Last gear in a toy's gearbox; it turns the shaft that leaves the case.

Mating gear: nylon, 10 teeth, module 0.6, profile shift +0.3, 13.9 mm away, at heights 3.4 to 8.0 mm above the case floor. A larger wheel on the same piece fills the space below 3.4 mm.
Reduction: 3.6:1.
Shaft: steel, Ø3.95, knurled from 8.9 to 13.2 mm above its own seat, which is 5.1 mm under the case floor.
Lid: at 8.3 mm; the gear also keeps the shaft from sliding outward.
Torque: up to 0.21 N m at 1,540 rpm, both directions.
Volume: 100,000 a year, greased once.

With 36 teeth and a shift of -0.3 the gear fits its mate at 13.9 mm. The teeth run from 3.8 to 7.8 mm, clear of the wheel below. At 0.21 N m they carry 0.21 / 0.0108 = 19 N.

Acetal is the partner for a nylon gear, and it is stiff enough to hold a press fit. The bore is 3.87 mm on the 3.95 mm shaft. At its surface the torque is 106 N, which the knurl carries by biting in. The hub round it is 8.4 mm across and 4.3 long.

This hub stands 0.3 mm proud of the teeth and is the only face that can touch the lid, with 0.2 mm of play. Both sides are recessed to a web of 1.4 mm, so the moulding shrinks evenly and stays round. The gate lies in the upper recess, where its stub can't reach the thrust face.

CAD program (CadQuery, mm):

```python
"""Output gear. The case floor is at z = 31.3, and the lid above it at z = 39.6."""

import math
import cadquery as cq

BOX_MODULE = 0.6
WHEEL_TEETH = 36
SHIFT = 0.3
SHAFT_D = 3.95
KNURL_Y = (35.1, 39.4)
OUTPUT_WEB_Y = KNURL_Y[1] - 1.6


def sin(angle):
    return math.sin(math.radians(angle))


def cos(angle):
    return math.cos(math.radians(angle))


def tan(angle):
    return math.tan(math.radians(angle))


def polar(radius, angle):
    return radius * cos(angle), radius * sin(angle)


def ring(inner, outer, z0, z1, slope):
    lean = abs(z1 - z0) * tan(slope)
    profile = [(inner, z0), (outer, z0), (outer - lean, z1), (inner + lean, z1)]
    return cq.Workplane("XZ").polyline(profile).close().revolve(360, (0, 0, 0), (0, 1, 0))


def gear_outline(plane, module, teeth, shift=0.0, phase=0.0):
    """Involute teeth of 20 degrees; phase is in pitches, and 0 puts a tooth on the x axis."""
    pitch = module * teeth / 2
    base, root, tip = pitch * cos(20), pitch + module * (shift - 1.25), pitch + module * min(shift + 1, 1.2)
    involute = lambda r: math.degrees(math.sqrt(max((r / base) ** 2 - 1, 0)) - math.acos(min(base / r, 1)))
    half = math.degrees((module * (math.pi / 2 + 2 * shift * tan(20)) - 0.02) / (2 * pitch)) + involute(pitch)
    start = max(base, root)
    flank = [(r, half - involute(r)) for r in (start + (tip - start) * f for f in (0, 0.15, 0.4, 0.7, 1))]
    outline, step = plane, 360 / teeth
    for k in range(teeth):
        middle = (k + phase) * step
        rise, fall = ([polar(r, middle + way * a) for r, a in flank] for way in (-1, 1))
        feet = [polar(root, middle + way * flank[0][1]) for way in (-1, 1)]
        outline = outline.lineTo(*feet[0]) if k else outline.moveTo(*feet[0])
        if root < base:
            outline = outline.lineTo(*rise[0])
        outline = outline.spline(rise[1:], includeCurrent=True).lineTo(*fall[-1])
        outline = outline.spline(fall[-2::-1], includeCurrent=True)
        if root < base:
            outline = outline.lineTo(*feet[1])
    return outline.close()


low, high = KNURL_Y
floor = cq.Workplane("XY", origin=(0, 0, low))

gear = (
    gear_outline(floor, BOX_MODULE, WHEEL_TEETH, -SHIFT, 0.5)
    .extrude(high - 0.3 - low)
    .union(cq.Workplane("XY", origin=(0, 0, low)).circle(4.2).extrude(high - low))
    .cut(ring(4.2, 8.2, low, low + 1.3, 3))
    .cut(ring(4.2, 8.2, high - 0.3, OUTPUT_WEB_Y, 3))
)

# A hole for the shaft, with a lead-in at its mouth.
gear = gear.faces(">Z").workplane(origin=(0, 0, high)).hole(SHAFT_D - 0.08)
gear = gear.faces(">Z").edges(cq.selectors.RadiusNthSelector(0)).chamfer(0.3)

result = gear
```
